Robots pick parcels from uneven piles with a suction cup, and this is its flexible middle. It must hold 78.5 N at 60 kPa, take up 20 mm of height and a 10° slope at once, and spring back by itself. No guide or spring is fitted.

Heights are from the parcel's surface with the cup relaxed. At the top it hooks into a carrier: a groove with a 47 mm root and a flat roof at 66, above a skirt 54 mm across whose upper face is at 63.1 and whose end is at 60.1. At the bottom a separate soft lip, 58.5 mm across at its top and 77 mm at the parcel, hangs by a rim of 45.4 mm bore between 8 and 10. That rim is stretched on by hand and must seal.

Parcel faces can be as small as 90 mm. Air must pass even when the cup is drawn flat. 1,500 a year, as a wear part.

The waist carries the pull: 78.5 N at 60 kPa needs 40.8 mm across. I make it 42 mm outside and 39.6 inside, so air gives 74 N and the wall carries the other 5 N in tension.

Height and slope together take 20 + 30 × sin 10° = 25.2 mm of folding. Three folds at 17 mm pitch close by 29.3 mm; two would give only 19.3.

TPU springs back without help, and can be moulded over a lobed core and blown off it. The core's 59.4 mm lobes must pass waists of 39.6 mm inside, a stretch of half. That ratio limits how deep the folds can be. The waists are 1.2 mm thick so that they bend. Each crest has a raised band out to 67.5 mm, a ring about 4 mm thick that resists being sucked oval.

The top rim has a 45.4 mm bore that grips the 47 mm groove, and a 0.6 mm flare that the roof bends down as a seal. The foot has a 47 mm groove over a 54 mm skirt for the lip. Twelve notches in that skirt keep air ways open.

The model, in CadQuery:

```python
"""Bellows."""

import math
import cadquery as cq

LEAD_IN = 0.4
EDGE = 0.3
RELEASE = 0.1  # the draft of a short moulded face, as a length
COUPLING_D, COUPLING_H, RIM_BORE_D = 47, 2, 45.4
SKIRT_D, SKIRT_H, SKIRT_LAND, SKIRT_END_D, SKIRT_BORE_D = 54, 3, 1.4, 51, 43
NOTCHES, NOTCH_W, NOTCH_H, NOTCH_DRAFT = 12, 3.5, 1, 20
FLARE_D, FLARE_ROOT_D, FLARE_H, FLARE_T, FLARE_ROOM = 51, 48, 1.3, 0.6, 0.9
SUPPORT_Z = 66
FOLDS, FOLD_PITCH, FIRST_CREST = 3, 17, 24
CREST_D, BAND_H, BAND_ROOT_D, BAND_ROOT_H = 67.5, 2.4, 63.5, 3.4
KNEE_D, KNEE_H, WAIST_D, WAIST_H, WAIST_R = 60.5, 7, 42, 2.2, 1.4
FOOT_Z, FOOT_D, FOOT_RIM_H, FOOT_WAIST_D, FOOT_WAIST_Z = 10, 61, 1.2, 47, 17.5
NAPE_D, NAPE_Z, CROWN_D, CROWN_Z, CROWN_TOP_D = 60.5, 62, 61.5, 63.5, 58
BELLOWS_WALL, CREST_BORE_D = 1.2, 59.4  # the core leaves through waists that stretch by no more than half
LIP_TOP_D = 58.5
RIM_Z = SUPPORT_Z - FLARE_ROOM
CRESTS = [FIRST_CREST + k * FOLD_PITCH for k in range(FOLDS)]


def slope(angle):
    return math.tan(math.radians(angle))


def half_section(corners):
    """A sketch through (radius, height) corners; a third number rounds that corner."""
    points = [corner[:2] for corner in corners]
    sketch = cq.Sketch().polygon(points + points[:1])
    for corner in corners:
        if len(corner) > 2:
            x, y, radius = corner
            sketch.reset().vertices(cq.selectors.NearestToPointSelector((x, y, 0))).fillet(radius)
    return sketch.reset()


def skirt(rim_top):
    """Corners of a coupling's groove and skirt, from the groove's roof round to the skirt's bore."""
    floor = rim_top - COUPLING_H
    return [(COUPLING_D / 2, rim_top), (COUPLING_D / 2, floor), (SKIRT_D / 2, floor - RELEASE, 0.5), (SKIRT_D / 2, floor - SKIRT_LAND),
            (SKIRT_END_D / 2, floor - SKIRT_H), (SKIRT_BORE_D / 2 + EDGE, floor - SKIRT_H)]


def rim(top):
    """Corners of a coupling's rim as moulded, from over the skirt round to the top of its bore."""
    floor = top - COUPLING_H
    return [(SKIRT_D / 2 + 1, floor - RELEASE, 0.5), (RIM_BORE_D / 2, floor), (RIM_BORE_D / 2, top)]


def notches(rim_top):
    """Air ways in a skirt, which stay open when the cup is drawn flat."""
    return (
        cq.Workplane("XY", origin=(0, 0, rim_top - COUPLING_H - SKIRT_H))
        .polarArray((SKIRT_D + SKIRT_BORE_D) / 4, 180 / NOTCHES, 360, NOTCHES)
        .rect(SKIRT_D - SKIRT_BORE_D, NOTCH_W)
        .extrude(NOTCH_H, taper=NOTCH_DRAFT, combine=False)
    )


def flare():
    """Corners of the flare on the bellows' top rim, from its root round its tip."""
    tip, top = FLARE_D / 2, RIM_Z + FLARE_H
    return [(FLARE_ROOT_D / 2, RIM_Z), (tip, top - FLARE_T), (tip - RELEASE, top), (RIM_BORE_D / 2 + LEAD_IN, RIM_Z + FLARE_T)]


def bellows_outside():
    """Corners of the bellows' skin: foot, folds with a raised band on each crest, and crown."""
    knee, root, crest_r, waist_r = KNEE_D / 2, BAND_ROOT_D / 2, CREST_D / 2, WAIST_D / 2
    corners = [(LIP_TOP_D / 2, FOOT_Z + RELEASE), (FOOT_D / 2, FOOT_Z + FOOT_RIM_H, 0.6), (FOOT_WAIST_D / 2, FOOT_WAIST_Z, 0.6)]
    for crest in CRESTS:
        corners += [(knee, crest - KNEE_H / 2, 2), (root, crest - BAND_ROOT_H / 2), (crest_r, crest - BAND_H / 2, 0.8),
                    (crest_r, crest + BAND_H / 2, 0.8), (root, crest + BAND_ROOT_H / 2)]
        if crest < CRESTS[-1]:
            waist = crest + FOLD_PITCH / 2
            corners += [(knee, crest + KNEE_H / 2, 2), (waist_r, waist - WAIST_H / 2, WAIST_R), (waist_r, waist + WAIST_H / 2, WAIST_R)]
    return corners + [(NAPE_D / 2, NAPE_Z, 1), (CROWN_D / 2, CROWN_Z, 1), (CROWN_TOP_D / 2, RIM_Z - RELEASE, 1)] + flare()


def bellows_inside():
    """Corners of the room in the bellows, one wall inside its skin, from the foot's bore up to the top rim."""
    wall = BELLOWS_WALL
    knee, knee_h, waist_r, waist_h = CREST_BORE_D / 2, KNEE_H / 2 - wall, WAIST_D / 2 - wall, WAIST_H / 2 + wall * slope(33)
    corners = [(SKIRT_BORE_D / 2, FOOT_Z + wall, 1), (FOOT_D / 2 - 2 * wall, FOOT_Z + 1.5 * wall, 0.5), (FOOT_WAIST_D / 2 - 2 * wall, FOOT_WAIST_Z, 1.8)]
    for crest in CRESTS:
        corners += [(knee, crest - knee_h, 1)]
        if crest < CRESTS[-1]:
            waist = crest + FOLD_PITCH / 2
            corners += [(knee, crest + knee_h, 1), (waist_r, waist - waist_h, WAIST_R + wall), (waist_r, waist + waist_h, WAIST_R + wall)]
    return corners + [(knee, CRESTS[-1] + knee_h, 1)] + rim(RIM_Z)


result = (
    cq.Workplane("XZ")
    .placeSketch(half_section(skirt(FOOT_Z)[::-1] + bellows_outside() + bellows_inside()[::-1]))
    .revolve(360, (0, 0, 0), (0, 1, 0))
    .cut(notches(FOOT_Z))
)
```
